Several upright slides on a cutting machine need a hard end to their travel, and some need a home switch there. One part is to do either job, or both.

- It stands out from a flat, painted steel member at least 50 mm wide.
- On one kind of slide, a moving plate 9.5 mm thick passes with its middle 34.8 mm from that member. The switch must look straight at this plate's edge.
- On the other, a moving block's nearest face is 35.5 mm from the member.
- Switch: M12 x 1 threaded barrel, looking along the slide.
- Worst blow: a motor at full torque presses with 4,800 N along the slide.
- No lasting bend is allowed.
- 400 a year.

This is a short cantilever, pressed near its tip. It is laser-cut from 15.88 mm S235 plate and welded to the member by its straight edge.

It is 40 mm wide and reaches out 50 mm, which covers the moving plate fully and overlaps the block by 14.5 mm. With 4,800 N at the very tip, the root sees 4,800 x 50 / (40 x 15.88² / 6) = 143 MPa, below S235's yield. A 12 mm plate would reach 250 MPa, which is above it.

The M12 hole lies 34.8 mm out, over the middle of the moving plate, so the same piece holds the switch where one is fitted. The hole is well away from the root, where the bending is greatest. The two outer corners are rounded to 8 mm.

CAD program (CadQuery, mm):

```python
"""End stop."""

import cadquery as cq

PLATE = 9.53
THICK = 15.88
GUIDE_TOP = 30
STOP_L = 50
STOP_W = 40
STOP_REACH = GUIDE_TOP + PLATE / 2

result = (
    cq.Workplane("XY")
    .box(STOP_W, STOP_L, THICK, centered=(True, False, True))
    .edges("|Z and >Y")
    .fillet(8)
    .cut(
        cq.Workplane("XY")
        .center(0, STOP_REACH)
        .circle(12 / 2)
        .extrude(THICK, both=True)
    )
)
```
